The landing legs of a spraying drone stand on two long skids. We need the joint between a leg and its skid.

Requirements, measured from the skid's axis:
1. Skid and leg are aluminium tubes, 20 mm outside with 1 mm walls. Their axes meet at 90°.
2. The skid runs through without a break or a hole.
3. The leg ends 12.5 mm from the skid's axis. It has a 3.2 mm cross hole at 28 mm, parallel to the skid.
4. A 3 g landing with a full tank puts 166 N on each leg.
5. The skid stays with its joints for good, but the legs must pull out after undoing one fastener each.
6. It stands in wet grass, mud and crop chemicals.
7. 12,000 a year, the same piece at all four corners.

One joint has to be permanent and the other removable, so the two sleeves differ. I mould both in one piece of PA6-GF30, which gives enough to be pinched without cracking.

The skid's sleeve is 44 mm long. Its bore is 20.1 mm in the middle and opens slightly toward both ends, so that two cores can draw out; adhesive fills the difference. The skid needs no hole.

The leg's neck reaches 42 mm from the skid's axis and holds 29.5 mm of tube. It is 25.4 mm across with a 2.6 mm wall. The bore is drilled to 20.2 mm after moulding, for a sliding fit, and ends in a shoulder that takes the landing load directly.

A 1.2 mm slit splits the neck from 14 mm upward. An M3 bolt through the leg's hole crosses it: it locates the leg and pinches out the play. Remove it and the leg slides out.

The part in FreeCAD (millimetres):

```python
"""Skid tee."""

import math
import FreeCAD as App
import Part
from FreeCAD import Vector

GLUE = 0.1  # glue gap on the diameter, in the middle of the skid's sleeve
M3_CLEAR = 3.4
LEG_D = 20
LEG_FOOT = 12.5
TEE_D, TEE_L, TEE_H, TEE_PIN = 25.4, 44, 42, 28
TEE_BORE, TEE_SLIT, TEE_SLIT_Z = LEG_D + 0.2, 1.2, 14  # the cross bolt pinches the neck on its leg

X, Y, Z = Vector(1, 0, 0), Vector(0, 1, 0), Vector(0, 0, 1)


def tan(degrees):
    return math.tan(math.radians(degrees))


def tee_core(side):
    """One half of the bore for the skid."""
    r = (LEG_D + GLUE) / 2
    return Part.makeCone(r, r + TEE_L * tan(0.55), TEE_L, Vector(0, 0, 0), Y * side)


def tee_slit():
    """The slit through the neck, wider toward the top."""
    x = TEE_D / 2 + 2
    low = TEE_SLIT / 2
    high = low + (TEE_H - TEE_SLIT_Z) * tan(0.7)
    points = [(-low, TEE_SLIT_Z), (low, TEE_SLIT_Z), (high, TEE_H), (-high, TEE_H), (-low, TEE_SLIT_Z)]
    profile = Part.makePolygon([Vector(-x, y, z) for y, z in points])
    return Part.Face(profile).extrude(X * (2 * x))


def tee_blank():
    r, bore = TEE_D / 2, TEE_BORE / 2
    sleeve = Part.makeCylinder(r + 0.3, TEE_L - 1.6, Vector(0, -TEE_L / 2 + 0.8, 0), Y)
    neck = Part.makeCylinder(r, TEE_H - 0.8)
    tee = sleeve.multiFuse([
        Part.makeCone(r - 0.8, r + 0.3, 0.8, Vector(0, -TEE_L / 2, 0), Y),
        Part.makeCone(r + 0.3, r - 0.8, 0.8, Vector(0, TEE_L / 2 - 0.8, 0), Y),
        neck,
        Part.makeCone(r, r - 0.8, 0.8, Vector(0, 0, TEE_H - 0.8), Z),
    ]).removeSplitter()
    for side in (1, -1):
        tee = tee.cut(tee_core(side))
    tee = tee.cut(Part.makeCone(bore - 1.5, bore - 1.3, LEG_FOOT))
    tee = tee.cut(Part.makeCone(bore - 0.2, bore + 0.6, 0.8, Vector(0, 0, TEE_H - 0.8), Z))
    return tee.cut(tee_slit())


def drilled(d, z0, z1):
    """A blind hole down the z axis with a 118 degree point."""
    hole = Part.makeCylinder(d / 2, z0 - z1, Vector(0, 0, z1), Z)
    point = Part.makeCone(d / 2, 0, d / 2 / tan(59), Vector(0, 0, z1), -Z)
    return hole.fuse(point)


tee = tee_blank()
tee = tee.cut(drilled(TEE_BORE, TEE_H, LEG_FOOT))
tee = tee.cut(Part.makeCylinder(M3_CLEAR / 2, 2 * LEG_D, Vector(0, -LEG_D, TEE_PIN), Y))

result = tee.removeSplitter()
Part.show(result)
```
